A two-bladed drone propeller, 330 mm across, turns clockwise seen from above. Design its blade; four go on each aircraft, 80,000 a year.

At 3,500 rpm the pair must lift 4.6 N, and at 6,500 rpm 16 N. The blade hangs on a fixed steel pivot, 4.0 mm thick, parallel to the rotor axis and 9 mm from it. A plate below and a bridge above leave 3.6 mm between them. The plate is 0.8 mm thick and lies on the motor's bell, which is 31 mm across and which the folding blade must clear. The bridge stands on two round pillars, 5.8 mm thick, 8 mm from the rotor axis and square to the line of the pivots.

Spin alone straightens the blade. When parked it must swing freely, and stop against a pillar at 85° back. It works in rain and sun.

Lift comes from speed, which grows with radius, so the blade twists: 21° of pitch at radius 39, 9° at the tip. The chord is widest at radius 51, with 31 mm, and falls to 7 at the tip. Some 6 to 7% of camber supplies lift at these small angles.

I mould it in 30% glass-filled nylon, which is stiff for its weight and repeats well from blade to blade, as balance needs. Thickness falls from 2.8 at the root to 1.1, and the trailing edge is left blunt so that the mould fills.

The blade weighs about 7.5 g, centred some 72 mm out. At 6,500 rpm it pulls 0.0075 x 0.072 x 681² = 250 N. The eye is 10 across and 3.4 high round a 4.25 bore, so about 19 mm² carry this at 13 MPa. It keeps 0.1 above and below, to swing freely. A heel beside the eye meets the pillar with a flat flank. Lift bends the thin neck outside the eye most; its fatigue life is to be tested.

The part in CadQuery (millimetres):

```python
"""Clockwise blade. The origin is on the pivot's axis, midway between plate and bridge; x runs out along the blade, and the rotor axis is at x = -9."""

import math
import cadquery as cq

DRAFT = 0.7
HUB_GAP = 3.6
HUB_SCREW_R = 8
PIVOT_R = 9
PIVOT_D = 4
PILLAR_D = 5.8
FOLD = [-85, 95]  # the blades swing out as the rotor spins up
PROP_D = 330
BLADE = [(11.5, 7, 2.6, 0), (20, 12, 2.8, 6), (29, 23, 2.8, 16), (39, 30, 2.7, 21), (51, 31, 2.5, 20), (65, 29.5, 2.3, 18.5), (80, 27, 2.1, 16.5),
         (97, 24, 1.9, 14), (114, 21, 1.7, 12), (131, 18, 1.5, 11), (148, 14, 1.3, 10), (PROP_D / 2, 7, 1.1, 9)]  # radius, chord, thickness, pitch angle
CAMBER = 0.05  # with these angles a rotor lifts 4.6 N at 3,500 rpm and 16 N at 6,500


def lean(height, angle=DRAFT):
    return abs(height) * math.tan(math.radians(angle))


def polar(r, angle):
    return r * math.cos(math.radians(angle)), r * math.sin(math.radians(angle))


def blade_edges(radius, chord, thick, pitch):
    """Leading and trailing edge of one station, from the pivot; the leading edge runs level."""
    drop, width = chord * math.sin(math.radians(pitch)), chord * math.cos(math.radians(pitch))
    top, sweep = min(0.4 * drop, 3.4) if radius < 39 else 3.4, max(radius - 120, 0) ** 2 / 500
    lead = 0.5 if radius < 25 else 0.42
    return cq.Vector(radius - PIVOT_R, lead * width - sweep, top), cq.Vector(radius - PIVOT_R, (lead - 1) * width - sweep, top - drop)


def blade_arch(radius, chord):
    """The lift of a section's middle control points. It gives the camber set above; the fuller upper side adds 1 to 2% of the chord."""
    return cq.Vector(0, 0, 9 / 4 * CAMBER * chord * min(max(radius - 20, 0) / 25, 1))


def blade_section(station):
    nose, tail = blade_edges(*station)
    up, arch, land = cq.Vector(0, 0, station[2]), blade_arch(*station[:2]), cq.Vector(0, 0.06, 0.85)  # a blunt trailing edge
    return cq.Wire.assembleEdges([
        cq.Edge.makeBezier([nose, nose + (tail - nose) * 0.02 + up * 0.85, nose + (tail - nose) * 0.45 + up * 1.05 + arch, tail + land]),
        cq.Edge.makeLine(tail + land, tail),
        cq.Edge.makeBezier([tail, nose + (tail - nose) * 0.5 - up * 0.1 + arch, nose + (tail - nose) * 0.02 - up * 0.55, nose]),
    ])


def blade_heel():
    """Its straight flank meets the hub's pillar squarely when the blade is folded back."""
    reach = math.hypot(PIVOT_R, HUB_SCREW_R)
    flank = math.degrees(math.atan2(-HUB_SCREW_R, -PIVOT_R) + math.asin(PILLAR_D / 2 / reach)) - FOLD[0]
    start = polar(3.5, flank)
    return (
        cq.Sketch()
        .polygon([start, polar(reach + 1.5, flank), (13, -4.5), (10, -1), start])
        .vertices("<Y").fillet(0.8)
        .reset()
        .vertices(">X").fillet(2)
        .reset()
    )


def make_anticlockwise_blade():
    half = HUB_GAP / 2 - 0.1
    blade = cq.Workplane(obj=cq.Solid.makeLoft([blade_section(station) for station in BLADE])).translate((0, 0, -0.5))
    hub = (
        cq.Workplane("XZ")
        .polyline([(0, -half), (4.9, -half), (5, -0.5), (4.9, half), (0, half)])
        .close()
        .revolve(360, (0, 0, 0), (0, 1, 0))
        .rotate((0, 0, 0), (0, 0, 1), 180)
    )
    heel = (
        cq.Workplane("XY", origin=(0, 0, 0.1 - half))
        .placeSketch(blade_heel())
        .extrude(0.9 - (0.1 - half), taper=2)
    )
    bore_r = (PIVOT_D + 0.25) / 2
    bore = cq.Solid.makeCone(bore_r, bore_r - lean(2 * half), 2 * half, cq.Vector(0, 0, -half))
    return blade.union(hub).union(heel).cut(cq.Workplane(obj=bore))


result = make_anticlockwise_blade().mirror("XZ")
```
